The ultraviolet camera of an inspection drone slides into its case from behind and hangs on the part that closes the opening. The case's rear face is 54 mm wide and 62 mm high with 3 mm bevelled corners, and has pilot holes for 2.9 mm screws at 46 × 32 mm about its centre. The camera weighs 150 g, with its mass about 50 mm ahead; its back has two M3 threads 36 mm apart on the vertical centreline and a 3 mm lead in the middle. Landings reach 2 g, and 200 aircraft are built a year. The drone works outdoors to IP43, and the camera tilts until it looks straight down.

The load is small: 0.15 kg at 2 g and 50 mm is 0.15 N m. Across the middle, where the lead's hole leaves 46 mm of a 2 mm plate, that is about 5 MPa. PA12 bears this easily, so a flat plate without ribs is enough, and printing it needs no tool at this number.

The outline repeats the case's rear face, bevels included, so the edges run flush. Six holes of 3.4 mm take the four case screws and the two camera screws, with some room for the case's printing tolerance. The lead leaves through an 8 mm hole in the centre. Left open, this hole would miss IP43: it is wider than the lead by 2.5 mm all round, and when the camera looks straight down it faces the sky and would let rain in at the camera's back. So once the camera is screwed on, the gap is filled with neutral-cure silicone, flush with the cover's 2 mm, and left to cure for a day before the camera slides into its case. Camera and cover come out together after four screws; to part them, the silicone is cut out, and the gap is filled afresh afterwards.

The part in CadQuery (millimetres):

```python
"""UV cover."""

import cadquery as cq

MODULE_SCREWS = 36
W, H, CORNER = 54, 62, 3
COVER_T = 2
CLEAR = {3: 3.4, 4: 4.5, 5: 5.5}


def corners(w, h):
    return [(x * w / 2, y * h / 2) for x in (-1, 1) for y in (-1, 1)]


cover_screws = corners(W - 8, 32)

result = (
    cq.Workplane("XY")
    .box(W, H, COVER_T, centered=(True, True, False))
    .edges("|Z")
    .chamfer(CORNER)
    .faces(">Z")
    .workplane(origin=(0, 0, 0))
    .pushPoints([*cover_screws, (0, -MODULE_SCREWS / 2), (0, MODULE_SCREWS / 2)])
    .hole(CLEAR[3])
    .faces(">Z")
    .workplane(origin=(0, 0, 0))
    .hole(8)  # the lead's hole is filled with silicone once the camera is on
)
```
